Could you draw the piece that holds a small charger board down on an upper-arm cuff and shields it? One per garment, so ten a year.

Origin: the board's centre line on the cuff's outer face, x round the arm, y up from the cuff's lower edge, z outward. The cuff is round there, 43.5 mm in radius. The board is 18 mm wide, from y = 55 to 81 mm, and its top face is at z = 3 mm. At its upper end are a USB socket, with its top at z = 5.5 mm and its mouth at y = 81.6 mm, and a battery socket, with its top at z = 5.9 mm and reaching out to x = 8 mm. Both must take their plugs with your piece in place. You can fix to the cuff from 18 mm out on either side. The board is already stuck down, but a tugged charging cable will try to lift it. The piece gets worn against sleeves.

A strip of 1.5 mm leather, laser-cut and folded into a low bridge, holds the board without any hard edge on the arm.

The bridge's inside is at 6.2 mm. Its 6 mm bend begins before the battery socket's outer corner, so about 0.2 mm is left there. Its sides slope at 50° and turn out onto the cuff, where two slanted stitches on each side hold it, 21 to 22 mm from the centre line. With four stitches it can't swivel when the cable is tugged.

In the flat it measures 62 × 24 mm. It runs from y = 56 to 80 mm, so it covers nearly the whole board and still ends 1.6 mm short of the USB mouth. The corners have a 5 mm radius, so they don't curl or catch, and at least 1.9 mm of leather remains beyond each stitch hole.

The model, in CadQuery:

```python
"""Holder strap. z = 0 is the inside of the bridge's top, 6.2 mm above the cuff's outer face; x and y are the brief's."""

from math import cos, radians, sin, tan
import cadquery as cq

SKIN = 1.5
PRICK = 1.2  # thread holes are cut, and wider than an awl's
STITCH = 3.5
CUFF_RADIUS = 42
CUFF_LANDS = [7, 34, 62]  # angle
HOLDER_SPAN, HOLDER_HIGH, HOLDER_HALF, HOLDER_REACH, HOLDER_CORNER, HOLDER_TACKS, HOLDER_SLANT = (56, 80), 6.2, 9.5, 31, 5, (62, 75), 30
SLOPE = 50
KNEE, FOOT = 6, 5  # bend radii of the flesh side
GRAIN = CUFF_RADIUS + SKIN  # the cuff's outer face, from the limb's axis


def roll_length(angle, inner):
    """The flat length of leather that a bend takes up."""
    k = 0.38 if inner <= SKIN else 0.43 if inner <= 3 * SKIN else 0.5
    return radians(angle) * (inner + k * SKIN)


def side(way, lean):
    """Flesh and grain points of one half of the profile, from the knee to the end. lean: the cuff land's angle to the bridge."""
    a, slope, turn = radians(lean), radians(SLOPE), radians(SLOPE - lean)
    ramp = (HOLDER_HALF * sin(a) + (GRAIN + HOLDER_HIGH) * cos(a) - GRAIN) / sin(turn)
    knee_set, foot_set = KNEE * tan(slope / 2), FOOT * tan(turn / 2)
    used = HOLDER_HALF - knee_set + roll_length(SLOPE, KNEE)
    used += ramp - knee_set - foot_set + roll_length(SLOPE - lean, FOOT - SKIN)
    tail = HOLDER_REACH - used + foot_set

    knee = (HOLDER_HALF, 0)
    foot = (knee[0] + ramp * cos(slope), -ramp * sin(slope))
    end = (foot[0] + tail * cos(a), foot[1] - tail * sin(a))

    def lifted(point, angle, lift):
        return (way * (point[0] + lift * sin(angle)), point[1] + lift * cos(angle))

    flesh = [(way * x, z) for x, z in (knee, foot, end)]
    grain = [
        lifted(knee, slope / 2, SKIN / cos(slope / 2)),
        lifted(foot, (slope + a) / 2, SKIN / cos(turn / 2)),
        lifted(end, a, SKIN),
    ]
    return flesh, grain


leans = [(-1, CUFF_LANDS[1] - CUFF_LANDS[0]), (1, CUFF_LANDS[2] - CUFF_LANDS[1])]
(left_flesh, left_grain), (right_flesh, right_grain) = [side(way, lean) for way, lean in leans]

# The strap, folded sharp
y0, y1 = HOLDER_SPAN
piece = (
    cq.Workplane("XZ", origin=(0, y1, 0))
    .polyline(left_flesh[::-1] + right_flesh + right_grain[::-1] + left_grain)
    .close()
    .extrude(y1 - y0)
)

# Bends
for flesh, grain in ((left_flesh, left_grain), (right_flesh, right_grain)):
    for (x, z), radius in (
        (flesh[0], KNEE),
        (grain[0], KNEE + SKIN),
        (flesh[1], FOOT),
        (grain[1], FOOT - SKIN),
    ):
        bend = cq.selectors.NearestToPointSelector((x, (y0 + y1) / 2, z))
        piece = piece.edges(bend).fillet(radius)

# Rounded corners of both ends
piece = (
    piece.edges()
    .filter(lambda e: e.geomType() == "LINE" and abs(e.Length() - SKIN) < 1e-4)
    .fillet(HOLDER_CORNER)
)

# The holes at both ends of single stitches, square to the leather
slant = radians(HOLDER_SLANT)
for way, lean in leans:
    a = radians(way * lean)
    land = cq.Plane(
        origin=(GRAIN * sin(a), 0, GRAIN * cos(a) - GRAIN - HOLDER_HIGH),
        xDir=(cos(a), 0, -sin(a)),
        normal=(sin(a), 0, cos(a)),
    )
    pricks = [
        (way * 1.5 + end * cos(slant), y + end * sin(slant))
        for y in HOLDER_TACKS
        for end in (-STITCH / 2, STITCH / 2)
    ]
    punches = cq.Workplane(land).pushPoints(pricks).circle(PRICK / 2).extrude(2 * SKIN, both=True)
    piece = piece.cut(punches)

result = piece
```
